The door of a benchtop imaging cabinet drops forward and hangs on two slotted stays. Each stay runs from a screw on the door to a screw on the door frame. This bracket holds one of those screws.

- One form for all four places: door and frame, left and right. 1200 a year.
- Screw: M4, its shoulder seated on a 9 mm washer. Its axis lies 11 mm off the mounting sheet and parallel to it.
- Mounting sheet: flat steel, 1.21 mm thick. On the frame it starts 5 mm from the washer's seat and ends at a steel side wall, 19.8 mm from the seat.
- Load: 50 N on the door's edge at 214 mm, plus 1400 N mm of door weight, on a 72 mm lever. That is 168 N, or 84 N a stay. On the frame it acts as 68 N towards the sheet and 49 N along it, 3.35 mm off the seat.
- Wiped with water and 70% ethanol.

One bracket has to serve four places, so it is a plain angle, symmetrical about its middle. It is laser-cut from 1.9 mm DC01, bent once, welded in place and powder coated with its neighbours.

The upright leg is 18 mm wide and 18 mm high. Its hole sits 11 mm above the foot, as the stay needs. Tapped directly, 1.9 mm of sheet would give under three turns of M4, so the 5.4 mm hole takes a clinch nut. The hole's edge is 4.4 mm clear of the bend.

The foot is 19.8 mm long. On the frame it reaches the side wall, so it can be welded to both sheets.

There the foot overhangs the sheet's edge by 5 mm, and the stay pulls another 3.35 mm out. That bends the foot with 68 x 8.35 = 568 N mm. Over 18 x 1.9² / 6 = 10.8 mm³ this is 52 MPa. The 49 N along the sheet acts 10.05 mm above the middle of the foot's thickness, and twists the foot with 49 x 10.05 = 492 N mm. That adds a shear of 492 / (0.31 x 18 x 1.9²) = 24 MPa. Together they come to √(52² + 3 x 24²) = 67 MPa, which mild steel carries easily.

The model, in OpenSCAD:

```openscad
// Stay lug.

$fn = 96;

T = 1.21;
T_HEAVY = 1.9;
BEND_HEAVY = 2;
M4_CLINCH = 5.4;
SIDE = 136;
INSIDE = SIDE - T;
LUG_EYE = 11;
LUG_WIDE = 18;
LUG_Y = 115;
LUG_FOOT = INSIDE - LUG_Y;
LUG_HIGH = LUG_EYE + 7;
LUG_ROUND = 4;
eps = 0.01;

function arc(centre, r, from, to, steps = 24) =
    [for (i = [0 : steps])
        let (a = from + (to - from) * i / steps)
        centre + r * [cos(a), sin(a)]];

// Section of an angle bent from sheet, its outer corner at the origin.
module folded(foot, high, thick, bend) {
    outer = bend + thick;
    centre = [outer, outer];
    polygon(concat(
        [[0, high]],
        arc(centre, outer, 180, 270),
        [[foot, 0], [foot, thick]],
        arc(centre, bend, 270, 180),
        [[thick, high]]
    ));
}

// The lug seen along x, with its top corners rounded.
module outline() {
    hull() {
        translate([-LUG_WIDE / 2, 0])
            square([LUG_WIDE, LUG_HIGH - LUG_ROUND]);
        for (side = [-1, 1])
            translate([side * (LUG_WIDE / 2 - LUG_ROUND), LUG_HIGH - LUG_ROUND])
                circle(LUG_ROUND);
    }
}

module lug() {
    difference() {
        intersection() {
            rotate([90, 0, 0])
                linear_extrude(LUG_WIDE, center = true)
                    folded(LUG_FOOT, LUG_HIGH, T_HEAVY, BEND_HEAVY);
            translate([-eps, 0, 0])
                rotate([90, 0, 90])
                    linear_extrude(LUG_FOOT + 2 * eps)
                        outline();
        }
        translate([-eps, 0, LUG_EYE])
            rotate([0, 90, 0])
                cylinder(d = M4_CLINCH, h = T_HEAVY + 2 * eps);
    }
}

lug();
```
